Two battery packs stand up through the top of a drone and need a removable lid that keeps out rain. Heights count from the flat top round the opening, y runs aft from the hull's centre: the packs fill 183 mm across and y = -96 to 114 up to 29 mm, and their plugs reach 46 mm; a locating lip 7 mm high stands 2 mm inside a bowed outline through (0, -128), (±100, -105), (±101, 0), (±100, 123) and (0, 126), and a sponge seal, 2.2 mm high when squeezed, lies along that outline and reaches 2.2 mm outside it, pushing up with 45 N. On each side a latch pulls on a block held by two M3 screws, 18.6 mm apart and 23 mm up. Make it light and weatherproof, for 400 aircraft a year.

The load is small, 45 N shared by two latches, so weather and weight decide. I mould the cover in ASA, which stands sunlight, with a 1.5 mm skin.

Its roof is 52 mm above the opening, which leaves 5 mm over the plugs. The walls lean in by 6 degrees, so they leave the mould easily, and still clear the packs: at their top the inside is about 193 mm wide against 183 mm.

A flange, 2 mm thick, reaches 2.5 mm beyond the outline and covers the seal. In front it runs on into a visor with a bowed edge. Inside the rim a chamfer, 2.3 mm high, guides the cover over the locating lip, so it can be dropped on without careful aim.

Four 3.4 mm holes for the latch blocks go through the leaning sides. They are drilled afterwards, which spares the mould side cores.

CAD program (FreeCAD, mm):

```python
"""Battery cover. z = 0 lies 70 mm (SHOULDER) below the flat top round the opening."""

import math
import FreeCAD as App
import Part
from FreeCAD import Vector

CORNER_R = 0.8
GLUE = 0.1  # the chamfer's cone runs on so far into the hollow
M3_CLEAR = 3.4
SKIN = 1.5
SHOULDER = 70
COVER_PLAN, COVER_CORNERS = [(0, -128), (100, -105), (101, 0), (100, 123), (0, 126)], (14, 12)
COVER_TOP, COVER_TAPER, COVER_EDGE = 122, 6, 5
COVER_FLANGE, FLANGE_T = 2.5, 2
VISOR_W, VISOR_CORNER, VISOR_TIP = 156, -163, -175
GASKET_SQUEEZED = 2.2
COVER_RIM = SHOULDER + GASKET_SQUEEZED
LEAD_IN = 2.5
COVER_LEAD = 1.2
LATCH_PITCH = 18.6
KEEPER_Z = 93


def tan(angle):
    return math.tan(math.radians(angle))


def rod(d, start, end):
    """A cylinder between two points."""
    way = end - start
    return Part.makeCylinder(d / 2, way.Length, start, way)


def arc(centre, radius, start, end):
    """An arc about a centre, from one unit direction to another."""
    middle = (start + end).normalize()
    return Part.Arc(centre + start * radius, centre + middle * radius, centre + end * radius).toShape()


def corner_centre(bow, following, radius):
    """The centre of the rounding that touches two successive bows from inside."""
    r1, r2 = bow.Radius - radius, following.Radius - radius
    way = following.Center - bow.Center
    along = (r1 ** 2 - r2 ** 2 + way.Length ** 2) / (2 * way.Length)
    way.normalize()
    return bow.Center + way * along + Vector(-way.y, way.x, 0) * math.sqrt(r1 ** 2 - along ** 2)


def bowed_plan(points, radii, inset, z):
    """A symmetric outline of four bowed sides with rounded corners."""
    front, fore, side, aft, rear = [Vector(x, y, 0) for x, y in points]
    left_fore, left_side, left_aft = [Vector(-p.x, p.y, 0) for p in (fore, side, aft)]
    bows = [
        Part.Circle(left_fore, front, fore),
        Part.Circle(fore, side, aft),
        Part.Circle(aft, rear, left_aft),
        Part.Circle(left_aft, left_side, left_fore),
    ]
    corner_radii = [radii[0], radii[1], radii[1], radii[0]]
    corners = [corner_centre(bows[i], bows[(i + 1) % 4], corner_radii[i]) for i in range(4)]
    edges = []
    for i, bow in enumerate(bows):
        following = bows[(i + 1) % 4]
        start = (corners[i - 1] - bow.Center).normalize()
        end = (corners[i] - bow.Center).normalize()
        turned = (corners[i] - following.Center).normalize()
        edges.append(arc(bow.Center, bow.Radius - inset, start, end))
        edges.append(arc(corners[i], corner_radii[i] - inset, end, turned))
    return Part.Wire(edges).translated(Vector(0, 0, z))


def tapered(points, radii, inset, level, taper, low, high):
    """Leaning walls on a bowed plan, which is true at the height level."""
    plans = [bowed_plan(points, radii, inset + (z - level) * tan(taper), z) for z in (low, high)]
    return Part.makeLoft(plans, True, True)


def cover_form(inset=0):
    top = COVER_TOP - inset
    form = tapered(COVER_PLAN, COVER_CORNERS, inset, SHOULDER, COVER_TAPER, COVER_RIM - inset, top)
    return form.makeFillet(COVER_EDGE - inset, [e for e in form.Edges if e.CenterOfMass.z > top - 0.01])


def lead_in(below, above, low):
    """A chamfer's cone between two insets from the cover's outside, from the height low"""
    plans = [
        bowed_plan(COVER_PLAN, COVER_CORNERS, inset + (z - SHOULDER) * tan(COVER_TAPER), z)
        for inset, z in ((below, low), (above, low + LEAD_IN))
    ]
    return Part.makeLoft(plans, True, True)


def cover_moulding():
    # the visor
    left = Vector(-VISOR_W / 2, VISOR_CORNER, COVER_RIM)
    right = Vector(VISOR_W / 2, VISOR_CORNER, COVER_RIM)
    edge = Part.Arc(left, Vector(0, VISOR_TIP, COVER_RIM), right).toShape()
    sides = Part.makePolygon([
        right,
        Vector(VISOR_W / 2 + 12, 0, COVER_RIM),
        Vector(-VISOR_W / 2 - 12, 0, COVER_RIM),
        left,
    ])
    visor = Part.Face(Part.Wire([edge] + sides.Edges)).extrude(Vector(0, 0, FLANGE_T))
    visor = visor.makeFillet(8, [e for e in visor.Edges if abs(e.CenterOfMass.y - VISOR_CORNER) < 0.01])

    brim = Part.Face(bowed_plan(COVER_PLAN, COVER_CORNERS, -COVER_FLANGE, COVER_RIM))
    brim = brim.extrude(Vector(0, 0, FLANGE_T)).fuse(visor).removeSplitter()
    cover = brim.fuse(cover_form()).removeSplitter()

    # the foot of the walls on the flange
    flange_top = [
        f for f in cover.Faces
        if isinstance(f.Surface, Part.Plane) and abs(f.CenterOfMass.z - COVER_RIM - FLANGE_T) < 0.01
    ][0]
    foot = min(flange_top.Wires, key=lambda w: w.BoundBox.DiagonalLength)
    cover = cover.makeFillet(CORNER_R, foot.Edges)

    cover = cover.cut(cover_form(SKIN))
    return cover.cut(lead_in(SKIN - COVER_LEAD, SKIN + GLUE, COVER_RIM))


KEEPER_PLACES = [
    App.Placement(Vector(0, 0, 0), App.Rotation(Vector(0, 0, 1), turn))
    * App.Placement(
        Vector(COVER_PLAN[2][0] - (KEEPER_Z - SHOULDER) * tan(COVER_TAPER), 0, KEEPER_Z),
        App.Rotation(Vector(0, 1, 0), 90 - COVER_TAPER),
    )
    for turn in (0, 180)
]
KEEPER_HOLES = [(0, LATCH_PITCH / 2), (0, -LATCH_PITCH / 2)]

cover = cover_moulding()
for place in KEEPER_PLACES:
    for x, y in KEEPER_HOLES:
        hole = rod(M3_CLEAR, Vector(x, y, -2 * SKIN), Vector(x, y, SKIN))
        cover = cover.cut(hole.transformed(place.toMatrix()))

result = cover
Part.show(result)
```
